- One of two main beams of a turning deck that carries a 1,500 kg rack on a factory vehicle.
- Datum: the turning axis; x across, y along the beam, in mm. The beam's centreline is at x = 330.
- It is welded on top of a round steel disc of 800 diameter, which is bolted to the slewing ring.
- Arms 100 wide are welded to its outer side at y = -200 and y = 740. Each ends in a pad at x = 528.
- Cross ties 100 wide join it to the other beam at y = ±330 and 740.
- End plates close it. A handle stands on one, so the beam may reach no further than 860 from the axis.
- Load: 3.7 kN on each pad, 5 kN in braking.
- 300 a year.

The rear arm hangs well beyond the disc, and that sets the section. Under the beam's centreline the disc ends at √(400² - 330²) = 226 mm, so the arm's 5 kN works on a lever of 740 - 226 = 514 mm. That is 2.6 kN m.

A 100 x 100 x 4 hollow section has a modulus of about 45,000 mm³, so the stress is 57 MPa in S235. The pad also stands 198 mm outside the beam and twists it. A closed section takes 1 kN m of twist at about 14 MPa, where an open channel would need bracing. Its 100 mm side matches the arms and ties, which are welded on at full height.

The length is 1,660 mm, centred on the axis. It passes the rear arm's edge by 40 mm and stays within the 860 mm limit at both ends. Sawing square is the only work before welding.

The model, in build123d:

```python
"""Deck beam, drawn along z about its own middle. On the deck it lies along y, at x = 330."""

from build123d import *

BEAM = 100
BEAM_WALL = 4
BEAM_L = 1660
CUT = Mode.SUBTRACT


def slab(w, l, z0, z1, r=0, mode=Mode.ADD, at=((0, 0),)):
    with BuildSketch(Plane.XY.offset(min(z0, z1))) as plan:
        with Locations(*at):
            RectangleRounded(w, l, r) if r else Rectangle(w, l)
    extrude(plan.sketch, amount=abs(z1 - z0), mode=mode)


def tube(w, h, wall, length):
    """A length of hollow section along z, about its middle."""
    slab(w, h, -length / 2, length / 2, 2 * wall)
    slab(w - 2 * wall, h - 2 * wall, -length / 2, length / 2, wall, CUT)


with BuildPart() as beam:
    tube(BEAM, BEAM, BEAM_WALL, BEAM_L)

result = beam.part
```
